Spray and steam must stay out of an aluminium box that holds a robot's sensor board. The part closes its open top, which measures 156 × 142 mm with corners of 10 mm radius and has walls 5 mm thick, with inner corners of 22 mm radius. A flat rubber gasket, squeezed from 1 to 0.8 mm, lies on the walls. The box has four M4 threads, 11 mm deep, at the corners of a 142 × 128 mm rectangle about its centre. The screws are 16 mm long, and their heads must not stand out where hoses could rub. It is opened only for service. We need 800 a year.

The gasket is pressed by four corner screws only, up to 142 mm apart, so the rim between them has to be stiff. I cut the lid by laser from 12 mm plate of 6061-T6 and mill a room 7 mm deep into its underside. That leaves a 5 mm roof and a rim 12 mm high over the box's walls, and takes out about a third of a kilogram.

The room's corners have 22 mm radius, which keeps solid metal round the screws. Counterbores 5 mm deep sink the 4 mm heads by 1 mm. In a flat 5 mm lid they would go right through. The screws pass 7 mm of lid and 0.8 mm of gasket, and hold over 8 mm in the box.

The model, in CadQuery:

```python
"""Box lid."""

import cadquery as cq

CLEARANCE = 4.5  # M4, ISO 273, medium
COUNTERBORE = 8

RDC_BOX = (156, 142, 78)
RDC_WALL = 5
LID_T = 12

RDC_CORNER, RDC_ROOM_R = 10, 22
LID_BOLTS = (142, 128)
RDC_ROOM = (RDC_BOX[0] - 2 * RDC_WALL, RDC_BOX[1] - 2 * RDC_WALL)

blank = (
    cq.Workplane("XY")
    .rect(*RDC_BOX[:2])
    .extrude(LID_T)
    .edges("|Z")
    .fillet(RDC_CORNER)
)

room = (
    cq.Workplane("XY")
    .rect(*RDC_ROOM)
    .extrude(LID_T - 5)
    .edges("|Z")
    .fillet(RDC_ROOM_R)
)

result = (
    blank.cut(room)
    .faces(">Z")
    .workplane(origin=(0, 0, LID_T))
    .rarray(*LID_BOLTS, 2, 2)
    .cboreHole(CLEARANCE, COUNTERBORE, 5)
)
```
